The lower hinge of a freezer's 30 kg glass door is screwed to a front flange only 0.76 mm thick, and this part must take its screws behind the flange and lead their load into the deck above. Measured from the cabinet's centreline, front face and floor, two M6 screws enter at x 318.5, z 356 and 382; the deck's underside is at z 421, with M4 nuts at x 317.5, y 40, 85 and 130, whose heads stand 0.5 mm down; and the space is free from x 297 to 340 and down to z 330. The door's weight acts 42.5 mm in front of the face, on a hinge plate that ends at z 344. Make 3,000 a year, for a dry compartment at room temperature.

The load is a moment of 300 N × 42.5 mm = 12,750 N mm, which tries to pull the top of the hinge forward. An angle answers it directly: one leg behind the flange, the other back along the deck.

I use 6.35 mm mild steel, 36 mm wide. Across an M6 hole the stress is 12,750 / (30 × 6.35² / 6) = 63 MPa. It is highest at the front deck screw, 82.5 mm behind the line of the door's weight: 300 × 82.5 / (31.5 × 6.35² / 6) = 117 MPa, half of mild steel's yield of 235 MPa. The thickness also gives an M6 thread about six turns, so no loose nuts are needed in a closed corner.

The upright leg reaches down to z 344, level with the end of the hinge plate. The deck leg reaches y 145, past the last of its three screws, which pass through 4.5 mm holes. The inside bend radius is 9 mm.

The blank is laser-cut and bent; the holes are drilled and the M6 threads tapped afterwards, so bending can't shift them. Zinc plating protects it.

The part in CadQuery (millimetres):

```python
"""Hinge anchor. Takes the lower hinge's screws, and leads their load into the deck, which also carries the door's stop."""

import cadquery as cq

W = 685
DECK_Z = 421
SKIN = 0.76
HINGE_T = 6.35
FACE = 40
FACE_X = W / 2 - FACE
CLEAR = 4.5
NUT_HEAD = 0.5
DOOR_W = 670
DOOR_Z = 430
FRAME_T = 1.5
CHAMBER_U = 30
AXIS_U = FRAME_T + CHAMBER_U / 2
HINGE_X = DOOR_W / 2 - AXIS_U
COLLAR_T = 2
HINGE_R = 9
HINGE_LOW = DOOR_Z - COLLAR_T
CLOSER_LEG = 84
SAG_ZS = (-46, -72)
ANCHOR_W = 36
ANCHOR_L = 145

ANCHOR_SCREWS = [(FACE_X + 15, y) for y in (40, 85, 130)]
SAG_WASHERS = [(HINGE_X, HINGE_LOW + z) for z in SAG_ZS]

z = DECK_Z - NUT_HEAD
low = HINGE_LOW - CLOSER_LEG
mid_x = FACE_X + ANCHOR_W / 2

anchor = (
    cq.Workplane("YZ", origin=(FACE_X, 0, 0))
    .polyline([
        (ANCHOR_L, z),
        (SKIN, z),
        (SKIN, low),
        (SKIN + HINGE_T, low),
        (SKIN + HINGE_T, z - HINGE_T),
        (ANCHOR_L, z - HINGE_T),
    ])
    .close()
    .extrude(ANCHOR_W)
)
anchor = (
    anchor.edges("|X")
    .edges(cq.selectors.NearestToPointSelector((mid_x, SKIN + HINGE_T, z - HINGE_T)))
    .fillet(HINGE_R)
)
anchor = (
    anchor.edges("|X")
    .edges(cq.selectors.NearestToPointSelector((mid_x, SKIN, z)))
    .fillet(HINGE_R + HINGE_T)
)

sag_bores = cq.Workplane("XZ").pushPoints(SAG_WASHERS).circle(6 / 2).extrude(-20)
screw_bores = (
    cq.Workplane("XY", origin=(0, 0, z + 1))
    .pushPoints(ANCHOR_SCREWS)
    .circle(CLEAR / 2)
    .extrude(-20)
)

result = anchor.cut(sag_bores).cut(screw_bores)
```
